Design the inner end of a drone's folding arm; 80,000 a year. Datum: the arm tube's axis at the joint face, x outward, y toward the hinge pin.

- Frame side: a stop ring, 44 to 54 mm across, at x = 0. The 12 mm pin is parallel to z at x = 0, y = 40, between lugs 62.4 mm apart, with 16.8 mm of radius free round it, and 17.6 mm toward the frame within 12 mm of z = 0. It runs in two flanged bushes, 14 mm outside, 17 long, flanges 1 mm.
- Arm side: a tube of 50 mm, cross-drilled at x = 70, above and below. Power leads run through its middle.
- Latch: an 8 mm bolt swings in from outside at y = -45 and pulls 2 kN. Its two cams press on a 1 mm steel plate, whose face lies at x = 16.3.
- A switch sits at x = 78, with a 5 mm spigot that takes its lead into the tube, and a handle catch at x = 93, both at y = -31.

At full thrust the joint bends by 435 N m, and the lower bush takes 8.5 kN. It lives outdoors in spray.

With 435 N m on the joint and a shape that joins socket, hinge and latch, a die casting in A380 fits 80,000 a year. Only the fits and the screw holes are machined afterwards.

The socket holds 96 mm of tube, 1.9 diameters, in a 50.2 mm bore that leaves 0.1 mm all round for adhesive. A threaded boss above and below, at x = 70, pins the tube.

The knuckle is 60 mm long, which with both flanges leaves 0.2 mm a side between the lugs. Each eye is 31 mm across and full round over its bush. The bush then bears 8.5 kN / (12 × 17) = 42 MPa. Between the eyes the knuckle's outward half narrows to a radius of 11 mm; the half toward the frame keeps 15.5 mm. Two gussets, about 6 mm thick, carry the eyes' pull out along the socket to x = 62.

On the latch side, a 10 mm slot lets the bolt swing in. A lip outside the steel plate keeps the cams from sliding off. Pads at y = -31 seat the switch and the catch. For draft they slope by 0.55° to each side of z = 0, which makes 0.2 mm at the ends of the catch's seat, so the catch's foot is moulded to match.

The part in CadQuery (millimetres):

```python
"""Arm root. The tube's socket, with the latch's catch at one side and the hinge knuckle on two gussets at the other; each eye is full round over the length of its bush."""

import math
import cadquery as cq

SIDES = (1, -1)  # above, below
DRAFT = 1
PIN_SEAT = 31.5
STOP_RING = (44, 54)
PIN_Y = 40
KNUCKLE_R = 15.5
KNUCKLE_HALF = 30
BUSH_D = 14
ROOT_D, ROOT_L, ROOT_FLOOR, ROOT_BORE, ROOT_BOLT = 58, 100, 4, 50.2, 70
GUSSET_L, GUSSET_IN, GUSSET_OUT, KNUCKLE_WAIST, WAIST_HALF = 62, 19.5, 24.7, 22, 10
LATCH_Y = -45
FORK_IN = 5
CAM_OUT = 16
CATCH_X, CATCH_Y, CATCH_LIP = (6.2, 15.5), -53, 1.6
WEAR_X = 15.3
WEAR_Y = (-49.8, -33.2)
WEAR_SCREW = -37
LATCH_SEAT, SWITCH_X, SWITCH_EAR, SWITCH_WAY = -31, 78, 11, 5.1  # the Hall switch lies under the shut handle
KEEPER_X = 93
KEEPER_HALF = 6
KEEPER_SCREW = 15.5


def tan(a):
    return math.tan(math.radians(a))


def rect(x0, x1, y0, y1):
    return [(x0, y0), (x1, y0), (x1, y1), (x0, y1)]


def outline(points, inset, z):
    """A wire through anticlockwise points (x, y) or (x, y, radius), with rounded corners, drawn in by inset."""
    spots, corners, edges = [cq.Vector(p[0], p[1], z) for p in points], [], []
    for k, b in enumerate(spots):
        u, v = (b - spots[k - 1]).normalized(), (spots[(k + 1) % len(spots)] - b).normalized()
        turn = math.atan2(u.cross(v).z, u.dot(v))
        b = b + cq.Vector(-u.y - v.y, u.x + v.x, 0) * (inset / (1 + u.dot(v)))
        radius = points[k][2] - inset * math.copysign(1, turn) if len(points[k]) > 2 else 0
        reach = radius * math.tan(abs(turn) / 2)
        middle = b + (v - u).normalized() * (radius * (1 / math.cos(turn / 2) - 1))
        corners.append((b - u * reach, middle, b + v * reach))
    for (a, mid, b), following in zip(corners, corners[1:] + corners[:1]):
        if (b - a).Length > 1e-6:
            edges.append(cq.Edge.makeThreePointArc(a, mid, b))
        edges.append(cq.Edge.makeLine(b, following[0]))
    return cq.Wire.assembleEdges(edges)


def pad(points, half, draft):
    """An outline that is full size at z = 0 and draws in both ways."""
    return cq.Solid.makeLoft([outline(points, abs(z) * tan(draft), z) for z in (-half, 0, half)], True)


def boss(d, x, y, half, draft=DRAFT):
    """A drafted round, d across at z = 0, that draws in both ways."""
    tip = d / 2 - half * tan(draft)
    return (
        cq.Workplane("XZ", origin=(x, y, 0))
        .polyline([(0, -half), (tip, -half), (d / 2, 0), (tip, half), (0, half)])
        .close()
        .revolve(360, (0, 0, 0), (0, 1, 0))
    )


PITCH = {3: 0.5, 5: 0.8}


def tapped(at, along, size, depth):
    """The tool for a tapped hole, with its drill point."""
    r, end = (size - PITCH[size]) / 2, depth + 3 * PITCH[size]
    tool = (
        cq.Workplane("XZ")
        .polyline([(0, -0.5), (size / 2, -0.5), (size / 2, depth), (r, depth), (r, end), (0, end + r * tan(90 - 118 / 2))])
        .close()
        .revolve(360, (0, 0, 0), (0, 1, 0))
    )
    return tool.val().moved(cq.Plane(origin=at, normal=along).location)


ROOT_TAPS = [
    *(tapped((ROOT_BOLT, 0, s * PIN_SEAT), (0, 0, -s), 5, 9) for s in SIDES),
    tapped((CATCH_X[0], WEAR_SCREW, 0), (1, 0, 0), 3, 10.5),
    *(tapped((x, LATCH_SEAT, z), (0, 1, 0), 3, 7.5) for x, z in ((SWITCH_X - SWITCH_EAR, 0), (KEEPER_X, KEEPER_SCREW), (KEEPER_X, -KEEPER_SCREW))),
]


def catch_slot():
    y0, y1 = CATCH_Y - 2, LATCH_Y + 4.2
    return (
        cq.Workplane("YZ", origin=(CATCH_X[0] - 1, (y0 + y1) / 2, 0))
        .rect(y1 - y0, 2 * FORK_IN)
        .extrude(CATCH_X[1] - CATCH_X[0] + 4, taper=DRAFT)
    )


def gusset_pocket(half):
    y0, y1 = 10, PIN_Y + KNUCKLE_R + 4
    return (
        cq.Workplane("ZY", origin=(ROOT_L, (y0 + y1) / 2, 0))
        .rect(2 * half, y1 - y0)
        .extrude(ROOT_L, taper=0.7)
    )


x0, x1 = CATCH_X

# gussets and knuckle
gusset = [(0.5, 10), (GUSSET_L, 10), (GUSSET_L, 17, 3), (24, PIN_Y - 2, 20), (11, PIN_Y + 11), (0.5, PIN_Y + 11)]
root = (
    cq.Workplane(obj=pad(gusset, GUSSET_OUT, 0.6))
    .cut(gusset_pocket(GUSSET_IN))
    .union(boss(2 * KNUCKLE_R, 0, PIN_Y, KNUCKLE_HALF, 0.6))
    .cut(gusset_pocket(WAIST_HALF))
)

# socket
root = (
    root.union(cq.Workplane("YZ").circle((ROOT_D + 1) / 2).extrude(ROOT_L, taper=0.6))
    .union(cq.Workplane("XY", origin=(0, PIN_Y, 0)).cylinder(2 * WAIST_HALF, KNUCKLE_WAIST / 2))
    .union(
        cq.Workplane("XY", origin=(0, STOP_RING[0] / 2, -GUSSET_IN))
        .box(4, PIN_Y - STOP_RING[0] / 2, 2 * GUSSET_IN, centered=False)
    )
    .union(pad(rect(-6.4, -0.2, PIN_Y + 9, PIN_Y + KNUCKLE_R + 0.1), 11, 0.6))  # land for the gate
)

# catch, with room for the wear plate
catch = [
    (x0, CATCH_Y),
    (x1 + CATCH_LIP, CATCH_Y),
    (x1 + CATCH_LIP, CATCH_Y + 1),
    (x1, CATCH_Y + 3),
    (x1, -30),
    (x1 + 14, -23),
    (x1 + 14, -16),
    (x0, -16),
]
root = (
    root.union(pad(catch, CAM_OUT + 1, 0.6))
    .cut(catch_slot())
    .cut(
        cq.Workplane("XY", origin=(WEAR_X, WEAR_Y[0] - 0.2, -CAM_OUT - 2))
        .box(x1 + 1 - WEAR_X, WEAR_Y[1] - WEAR_Y[0] + 0.4, 2 * (CAM_OUT + 2), centered=False)
    )
)

root = root.union(boss(12, ROOT_BOLT, 0, PIN_SEAT))

# seats of the switch and the handle catch
root = root.union(pad(rect(SWITCH_X - SWITCH_EAR - 5, KEEPER_X, LATCH_SEAT, -26), 6.5, 0.55))
root = root.union(pad(rect(KEEPER_X - KEEPER_HALF, KEEPER_X + KEEPER_HALF, LATCH_SEAT, -20), KEEPER_SCREW + 3.5, 0.55))

# bores and holes
root = (
    root.cut(cq.Workplane("YZ").circle(STOP_RING[0] / 2).extrude(ROOT_FLOOR + 1, taper=2))
    .cut(cq.Workplane("YZ", origin=(ROOT_FLOOR, 0, 0)).circle(ROOT_BORE / 2).extrude(ROOT_L - ROOT_FLOOR))
    .cut(cq.Workplane("XY", origin=(0, PIN_Y, 0)).cylinder(2 * KNUCKLE_HALF + 2, BUSH_D / 2))
    .cut(cq.Workplane("XZ", origin=(SWITCH_X, LATCH_SEAT - 0.5, 0)).circle(SWITCH_WAY / 2).extrude(-8.5))
)
for tap in ROOT_TAPS:
    root = root.cut(tap)

result = root
```
